A small position-sensing gearbox hangs under the deck of a winch servo. This part closes it, guides its input spindle and centres the unit on the output axis. Datum: that axis, Z 0 at the top of the gearbox body.

- Spindle 2.8 mm, up to 120 rpm, side load under 3 N. Its gear ends at Z −0.2.
- Deck face at Z 1.0, with a centring hole 4.64 mm across and 0.9 deep.
- A boss on the deck, 4.0 mm across at (−10.8, 0), hangs down to Z 0 beside this part.
- Body peg 1.17 mm, 0.9 high, at radius 5.9, 330°. Idler pin 1.2 mm, passing through into the deck, at radius 5.4, 145°.
- Two 1.6 mm screws pass down into the body at radius 5.9, 30° and 270°.
- One 1.6 mm thread-forming screw comes up through the body at (−5.9, −5.0). The body's support ends at Z −3.4 and the screw's tip is at Z 0.2.
- Gear chambers 8.2 mm across lie round both axes.
- Reaming is possible from 2 mm up. 10,000 a year.

The deck and the gearbox leave exactly 1 mm, so the cover is a 1 mm plate, moulded in PA6-GF30 to stay flat under its screws.

A plate that thin would guide the spindle poorly. A 4.6 mm spigot, 0.8 mm high, lengthens the bore to 1.8 mm, 1.65 of it bearing above the lead-in, and also centres the unit in the deck's hole with 0.04 mm of play. The spindle's bore is moulded undersize and reamed to 2.85 mm. That leaves 0.05 mm of play, closer than I would trust to moulding alone, and protects the gear centres.

Two 1.2 mm holes, over the peg and the idler's pin, fix the cover's place on the body. Both have lead-ins underneath, since it goes on blind.

The closing screw would find only 0.2 mm of thread in the plate. A boss therefore hangs down 3.4 mm to meet the body, and past the boss's 0.2 mm lead-in the screw forms about 3.4 mm of thread, its point included. The other two screws pass through 1.8 mm holes.

Left plain, the plate's edge would pass the deck's boss with only 0.06 mm to spare, and the idler pin's play in its 1.3 mm deck hole can take 0.05 of that. I would not trust two mouldings to hold such a gap. The edge is therefore hollowed to a radius of 2.2 mm about the boss's axis, which leaves 0.2 mm, or 0.15 with that play taken up. The plate still reaches 0.8 mm past the idler's chamber there.

The part in FreeCAD (millimetres):

```python
"""Feedback cover.

The output axis stands at X 10, Y 0 here, and the top of the gearbox body at Z 20.9. Z runs up toward the deck.
"""

import math
import FreeCAD as App
import Part
from FreeCAD import Vector

DECK_UNDER = 21.9
SMALL_HOLE = 1.8
SMALL_PILOT = 1.3
LEAD_IN = 0.15
FEEDBACK_PINION, FEEDBACK_WHEEL = (0.3, 12, 0.2), (0.3, 24, -0.2)  # twice: 4:1


def centres(pinion, wheel):
    return pinion[0] * (pinion[1] + wheel[1]) / 2


OUTPUT_X = 10.0
BOX_WALL = 1.0
BOX_TOP = DECK_UNDER - BOX_WALL
BOX_X, BOX_W, BOX_CHAMFER = (1.3, 17.4), 15.6, 3.9
BOX_ROUND = 1.5
CHAMBER_D = 8.2
SPIGOT_D = 4.6
SPIGOT_HIGH = 0.8
IDLER_ANGLE, FIXING_R, FIXING_ANGLES = 145, 5.9, (30, 270)
BOX_PEG_ANGLE = 330
BOX_PEG_D = 1.2
CLOSING_AT = (4.1, -5.0)
CLOSING_BOSS = 3.6
CLOSING_Z = BOX_TOP - 3.4
IDLER_PIN_D = 1.2
SPINDLE_HOLE = 2.85
DECK_BOSS_AT, DECK_BOSS_ROOM = (-0.8, 0), 4.4  # the plate's edge is hollowed round the deck's 4.0 boss


def polar(r, angle, about=(0, 0)):
    return about[0] + r * math.cos(math.radians(angle)), about[1] + r * math.sin(math.radians(angle))


OUTPUT_AT = (OUTPUT_X, 0)
IDLER_AT = polar(centres(FEEDBACK_PINION, FEEDBACK_WHEEL), IDLER_ANGLE, OUTPUT_AT)
BOX_PEG = polar(FIXING_R, BOX_PEG_ANGLE, OUTPUT_AT)
FIXINGS = [polar(FIXING_R, angle, OUTPUT_AT) for angle in FIXING_ANGLES]


def post(d, places, z0, z1, lean=0.0):
    """Round bosses or cored holes, d across at z0, that narrow by the draft angle "lean" toward z1."""
    high, way = abs(z1 - z0), Vector(0, 0, 1 if z1 > z0 else -1)
    if lean:
        end_r = d / 2 - high * math.tan(math.radians(lean))
        return [Part.makeCone(d / 2, end_r, high, Vector(x, y, z0), way) for x, y in places]
    return [Part.makeCylinder(d / 2, high, Vector(x, y, z0), way) for x, y in places]


def lead_in(d, places, z, way, size=LEAD_IN):
    """Chamfers the mouths of holes that start at z and run up (way = 1) or down."""
    return post(d + 2 * size, places, z, z + way * (size + 0.1), 45)


def box_plan(z, inset=0.0):
    """The rounded outline of the plate at height z, drawn in by inset."""
    r = BOX_ROUND - inset
    t = BOX_ROUND * math.tan(math.radians(22.5))
    left, right = BOX_X[0] + BOX_ROUND, BOX_X[1] - BOX_ROUND
    slope_x = BOX_X[1] - BOX_CHAMFER - t
    high = BOX_W / 2 - BOX_ROUND
    slope_y = BOX_W / 2 - BOX_CHAMFER - t
    # centre of each rounded corner, and the angles its arc runs between
    corners = [
        ((left, -high), 180, 270),
        ((slope_x, -high), 270, 315),
        ((right, -slope_y), 315, 360),
        ((right, slope_y), 0, 45),
        ((slope_x, high), 45, 90),
        ((left, high), 90, 180),
    ]
    edges = []
    for i, (centre, start, end) in enumerate(corners):
        circle = Part.Circle(Vector(*centre, z), Vector(0, 0, 1), r)
        edges.append(circle.toShape(math.radians(start), math.radians(end)))
        following, angle, _ = corners[(i + 1) % len(corners)]
        p, q = polar(r, end, centre), polar(r, angle, following)
        edges.append(Part.LineSegment(Vector(*p, z), Vector(*q, z)).toShape())
    return Part.Wire(edges)


inset = BOX_WALL * math.tan(math.radians(1))
cover = Part.makeLoft([box_plan(BOX_TOP), box_plan(DECK_UNDER, inset)], True, True)
cover = cover.fuse(post(CHAMBER_D + 2 * (BOX_WALL - 0.05), [IDLER_AT], BOX_TOP, DECK_UNDER, 1)).removeSplitter()
cover = cover.cut(post(DECK_BOSS_ROOM, [DECK_BOSS_AT], DECK_UNDER, BOX_TOP, 1))
cover = cover.fuse(
    post(SPIGOT_D, [OUTPUT_AT], DECK_UNDER, DECK_UNDER + SPIGOT_HIGH, 1)
    + post(CLOSING_BOSS, [CLOSING_AT], BOX_TOP, CLOSING_Z, 1)
).removeSplitter()

holes = post(SMALL_PILOT, [CLOSING_AT], CLOSING_Z, DECK_UNDER)
holes += lead_in(SMALL_PILOT, [CLOSING_AT], CLOSING_Z, 1, 0.2)
holes += post(SMALL_HOLE, FIXINGS, BOX_TOP, DECK_UNDER)
holes += post(SPINDLE_HOLE, [OUTPUT_AT], BOX_TOP, DECK_UNDER + SPIGOT_HIGH)
holes += lead_in(SPINDLE_HOLE, [OUTPUT_AT], BOX_TOP, 1)
for d, place in ((IDLER_PIN_D, IDLER_AT), (BOX_PEG_D, BOX_PEG)):
    holes += post(d, [place], BOX_TOP, DECK_UNDER)
    holes += lead_in(d, [place], BOX_TOP, 1)
for hole in holes:
    cover = cover.cut(hole)

result = cover.removeSplitter()
Part.show(result)
```
